Behind a 5 mm thick front panel, a 4.3 inch touch display has to be held against the panel's back while fingers press it with 20 N, in a classroom robot built 100 times a year. Measured from the panel's outer face and down from its top edge, the glass is 105.5 × 67.2 × 5 mm, centred 38.6 down, with a 72 × 52 mm circuit board and its ribbon socket behind its middle. M3 × 10 screws come through the panel at ±57.2 across, 8.2 and 70.4 down, with their tips 13 mm deep, and two foam strips of 12 × 60 mm, 2 mm thick when squeezed, press on the glass at ±46 across.

The glass must be pressed evenly and never touched by anything hard from behind. The frame is a shallow PETG tray, 125 × 72.5 mm and 10 mm deep, printed on its back. Its floor is 3 mm thick and lies 2 mm behind the glass, so tightening the screws against the panel sets the foam's squeeze.

A 76 × 56 mm opening clears the circuit board by 2 mm all round and lets the ribbon out. The foam strips sit on the floor at either side of it.

The pocket has 0.4 mm of play at the sides and below the glass. Its upper side is open, except for a 60 mm stop 0.3 mm above the glass.

Nuts enter pockets from the back and click past small barbs, so they stay put while the screws are driven from the front.

CAD program (CadQuery, mm):

```python
"""Screen frame."""

import math

import cadquery as cq

SIDES = (-1, 1)
BED_CHAMFER = 0.3
LAYER = 0.25
RIB_T = 2
NUT = {2.5: (5, 2), 3: (5.5, 2.4)}  # across flats, height
CLEAR = {2.5: 2.9, 3: 3.4}
NUT_PLAY = 0.3
SEAT_HOLE = {2.5: 2.7, 3: 3.2}
BARB, BARB_GAP, BARB_R = 0.3, 0.7, 0.4  # a catch behind each nut: how far it stands out, its distance from the nut's flat, and its radius in a pocket
PANEL_T = 5
SCREEN_SCREWS = [(x, y) for x in (-57.2, 57.2) for y in (-8.2, -70.4)]
GLASS = (105.5, 67.2, 5)
GLASS_Y = -38.6
SCREEN_PCB, FRAME_T, FRAME_W, FRAME_EAR = (72, 52, 1.6), 3, 125, 8
PAD_FITTED = 2
FRAME_BACK = -(PANEL_T + GLASS[2] + PAD_FITTED + FRAME_T)
SCREEN_NUT_Z = -9.5
SOCKET_PLAY = 0.3


def block(w, l, z0, z1, y):
    return cq.Workplane("XY", origin=(0, y, z0)).box(w, l, z1 - z0, centered=(True, True, False))


def prism(across, sides, z0, z1, taper=0):
    return (
        cq.Workplane("XY", origin=(0, 0, z0))
        .polygon(sides, across / math.cos(math.pi / sides))
        .extrude(z1 - z0, taper=taper)
    )


def nut_seat(size, z, top):
    """The screw's way over a nut, all of straight bridges that print without support: one layer of three, which seat the nut, then three more across their corners."""
    seat = prism(SEAT_HOLE[size], 3, z, z + LAYER)
    return seat.union(prism(CLEAR[size], 6, z + LAYER, top).rotate((0, 0, 0), (0, 0, 1), 30))


def nut_pocket(bottom, z, top):
    """Pockets that take their M3 nuts from below, past two round barbs that keep them in."""
    af = NUT[3][0] + NUT_PLAY
    mouth = prism(af + 2 * BED_CHAMFER, 6, bottom, bottom + BED_CHAMFER, taper=45)
    barbs = (
        cq.Workplane("YZ")
        .pushPoints([(t * (af / 2 - BARB + BARB_R), z - NUT[3][1] - BARB_GAP) for t in SIDES])
        .circle(BARB_R)
        .extrude(af / 4, both=True)
    )
    return prism(af, 6, bottom, z).union(mouth).cut(barbs).union(nut_seat(3, z, top))


top, bottom = SCREEN_SCREWS[0][1] + FRAME_EAR / 2, GLASS_Y - GLASS[1] / 2 - 3
frame = (
    block(FRAME_W, top - bottom, FRAME_BACK, -PANEL_T, (top + bottom) / 2)
    .edges("|Z")
    .fillet(3)
    .cut(block(GLASS[0] + 0.8, GLASS[1] + 4, FRAME_BACK + FRAME_T, 0, GLASS_Y + 1.6))
    .cut(block(FRAME_W, SCREEN_SCREWS[0][1] - SCREEN_SCREWS[1][1] - 2 * FRAME_EAR, -PANEL_T - 3, 0, GLASS_Y))
    .union(block(60, RIB_T, FRAME_BACK, -PANEL_T - 2.5, GLASS_Y + (GLASS[1] + RIB_T) / 2 + SOCKET_PLAY))  # stop for the glass's upper edge
    .cut(
        block(SCREEN_PCB[0] + 4, SCREEN_PCB[1] + 4, FRAME_BACK, FRAME_BACK + FRAME_T, GLASS_Y)
        .edges("|Z")
        .fillet(3)
    )
)

pocket = nut_pocket(FRAME_BACK, SCREEN_NUT_Z, -PANEL_T)
for x, y in SCREEN_SCREWS:
    frame = frame.cut(pocket.translate((x, y, 0)))

result = frame
```
